- Rotor shaft of a servo motor, 4500 rpm.
- Datum: machine's mounting face; rearward positive.
- Pulley end: 9 k6, from -20 to 0 mm, key 3 × 3 × 14 mm.
- Bearings: 10 mm bore from 0 to 8; 8 mm bore from 67.5 to 74.5, backed by an 8 mm shaft circlip.
- Three magnet rings, bore 18.48 mm, 15 mm long each, glued on between 15.7 and 61.1 mm.
- A 3 mm plate with a 15 mm bore at each end of the magnets must sit square without squeezing them.
- Angle sensor's rotor: 6 mm bore, from 78 mm, hub 7.8 mm long, clamped by an M5 nut 6.2 mm high. A 2 mm cross pin at 81 mm, in line with the key, sets its angle.
- Loads: 150 N sideways at -10 mm, 50 N axial, 2.8 Nm.
- 3,000 a year.

Everything on this shaft has to run true, so it is turned from one C45 bar, 113 mm long, and the seats are ground between centres. The 18.4 mm magnet seat is part of it; a separate sleeve would add a fit and its runout.

That seat is 45.4 mm long for 45 mm of magnet. The end plates therefore stop on steel shoulders, pressed on 15.03 mm seats.

Bearing journals are 10.009 and 8.005 mm, both press fits. Undercuts 1 mm wide let the grinding wheel run out at the shoulders. At the 8.7 mm undercut beside the front bearing, 150 N gives 32 × 1500 / (π × 8.7³) = 23 MPa in bending, and 2.8 Nm gives 22 MPa in torsion, or 38 MPa over the 7.2 mm core that the keyway leaves. C45 needs no hardening for that.

The tail steps down to 5.98 mm for the sensor, then to an M5 thread. An M3 thread in the front centre hole lets a pulley be drawn on.

The part in CadQuery (millimetres):

```python
"""Shaft."""

from math import radians, tan
import cadquery as cq

EDGE = 0.3
PITCH = {2.5: 0.45, 3: 0.5, 5: 0.8}
TAP_DRILL = {2.5: 2.05, 3: 2.5}
DRILL_POINT = 140
DOWEL_D = 2
FRONT_BEARING = (10, 26, 8)  # 6000-2RS C3
REAR_BEARING = (8, 22, 7)  # 608-2Z C3
REAR_BEARING_Y = 67.5
SHAFT_CLIP_D = 7.6
SHAFT_GROOVE_W = 0.9
STACK_Y = 16.5
STACK_L = 43.75  # length of the stator's iron, which begins at STACK_Y; the magnets' seat is centred on it
K_FIT, M_FIT, P_FIT = 0.005, 0.009, 0.02  # middles of k5 and k6, of m5, and of the keyway's P9
END_D, END_L = 9, 20
KEY_W, KEY_L, KEY_Y, KEYWAY_DEPTH = 3, 14, -10, 1.8
KEYWAY_W = KEY_W - P_FIT
CENTRE_THREAD_L, CENTRE_SINK_D = 9, 4.4
COLLAR_D = 13
PLATE_BORE_D = 15
PLATE_SEAT_D = PLATE_BORE_D + 0.03  # press fit: 0.9 kN, against the shoulder of the magnets' seat
REAR_SHOULDER_D = 11
UNDERCUT_W, UNDERCUT_DEPTH = 1, 0.15
SHAFT_END_Y, TAIL_CENTRE_D = 93, 2
NUT_THREAD = 5
THREAD_RELIEF_D, THREAD_RELIEF_W, THREAD_CHAMFER = 3.8, 1.6, 0.5
CORE_D = 18.4  # the magnets' seat, in one piece with the shaft
MAGNET_ROWS = 3
MAGNET_L = 15
MAGNET_GAP = 0.1
CORE_L = MAGNET_ROWS * (MAGNET_L + MAGNET_GAP) + MAGNET_GAP  # the gaps take up the rings' tolerance, so that the end plates bear on steel
CORE_Y = STACK_Y + (STACK_L - CORE_L) / 2
PLATE_T = 3
RESOLVER_ROTOR_Y = 78
RESOLVER_SEAT_D = 6
RESOLVER_HUB_L = 7.8
INDEX_Y = 81


def slope(angle):
    return tan(radians(angle))


def turned(points):
    """A closed outline of (radius, length) points, revolved about Y."""
    return cq.Workplane("XY").polyline(points).close().revolve(360, (0, 0, 0), (0, 1, 0))


def tapped_depths(d, engaged):
    """Thread depth and full-diameter drill depth for a screw that goes in so far."""
    thread = round(engaged + 1.5 * PITCH[d] + 0.1, 1)
    return thread, round(thread + 1.5 * PITCH[d] + 0.1, 1)


def tapped_hole(d, engaged):
    """A hole that runs along +Y from the origin."""
    thread, drilled = tapped_depths(d, engaged)
    core = TAP_DRILL[d] / 2
    return turned([(0, 0), (d / 2, 0), (d / 2, thread), (core, thread), (core, drilled), (0, drilled + core / slope(DRILL_POINT / 2))])


CORE_END_Y = CORE_Y + CORE_L
FRONT_SEAT_Y, REAR_SEAT_END_Y = CORE_Y - PLATE_T - EDGE, CORE_END_Y + PLATE_T + EDGE
SHAFT_CLIP_Y = REAR_BEARING_Y + REAR_BEARING[2]
NUT_Y = RESOLVER_ROTOR_Y + RESOLVER_HUB_L
THREAD_RELIEF_Y = NUT_Y - THREAD_RELIEF_W + 0.3
SHAFT_STEPS = [(END_D + K_FIT, -END_L, 0), (FRONT_BEARING[0] + M_FIT, 0, FRONT_BEARING[2]), (COLLAR_D, FRONT_BEARING[2], FRONT_SEAT_Y),
               (PLATE_SEAT_D, FRONT_SEAT_Y, CORE_Y), (CORE_D, CORE_Y, CORE_END_Y), (PLATE_SEAT_D, CORE_END_Y, REAR_SEAT_END_Y),
               (REAR_SHOULDER_D, REAR_SEAT_END_Y, REAR_BEARING_Y), (REAR_BEARING[0] + K_FIT, REAR_BEARING_Y, RESOLVER_ROTOR_Y),
               (RESOLVER_SEAT_D - 0.02, RESOLVER_ROTOR_Y, THREAD_RELIEF_Y), (NUT_THREAD, THREAD_RELIEF_Y, SHAFT_END_Y)]
SHAFT_GROOVES = [(END_D - 2 * UNDERCUT_DEPTH, -UNDERCUT_W, UNDERCUT_W), (FRONT_BEARING[0] - 2 * UNDERCUT_DEPTH, FRONT_BEARING[2] - UNDERCUT_W, UNDERCUT_W),
                 *[(PLATE_BORE_D - 2 * UNDERCUT_DEPTH, y, UNDERCUT_W) for y in (CORE_Y - UNDERCUT_W, CORE_END_Y)], (REAR_BEARING[0] - 2 * UNDERCUT_DEPTH, REAR_BEARING_Y, UNDERCUT_W),
                 (SHAFT_CLIP_D, SHAFT_CLIP_Y, SHAFT_GROOVE_W), (RESOLVER_SEAT_D - 2 * UNDERCUT_DEPTH, RESOLVER_ROTOR_Y, UNDERCUT_W), (THREAD_RELIEF_D, THREAD_RELIEF_Y, THREAD_RELIEF_W)]


def shaft_outline():
    """Radius and station of each corner; every step is chamfered on the side that a part slides on from."""
    points = []
    for d, start, end in SHAFT_STEPS:
        r, c = d / 2, THREAD_CHAMFER if d == NUT_THREAD else EDGE
        if d == COLLAR_D:
            points += [(r, start), (r, end)]
        elif d == CORE_D:
            points += [(r - c, start), (r, start + c), (r, end - c), (r - c, end)]
        elif start < CORE_Y:
            points += [(r - c, start), (r, start + c), (r, end)]
        else:
            points += [(r, start), (r, end - c), (r - c, end)]
    return points


shaft = turned([(0, -END_L), *shaft_outline(), (0, SHAFT_END_Y)])
for d, start, width in SHAFT_GROOVES:
    shaft = shaft.cut(turned([(d / 2, start), (CORE_D, start), (CORE_D, start + width), (d / 2, start + width)]))

keyway = cq.Workplane("XY", origin=(0, KEY_Y, END_D / 2 - KEYWAY_DEPTH)).slot2D(KEY_L, KEYWAY_W, 90).extrude(KEY_W)
index_hole = cq.Workplane("XY", origin=(0, INDEX_Y, 0)).circle(DOWEL_D / 2).extrude(CORE_D / 2, both=True)
shaft = shaft.cut(keyway).cut(index_hole)
shaft = shaft.cut(tapped_hole(3, CENTRE_THREAD_L - 1).translate((0, -END_L, 0)))

# 60 degree centres
for d, y, way in ((CENTRE_SINK_D, -END_L, 1), (TAIL_CENTRE_D, SHAFT_END_Y, -1)):
    shaft = shaft.cut(turned([(0, y), (d / 2, y), (0, y + way * d / 2 / slope(30))]))

result = shaft
```
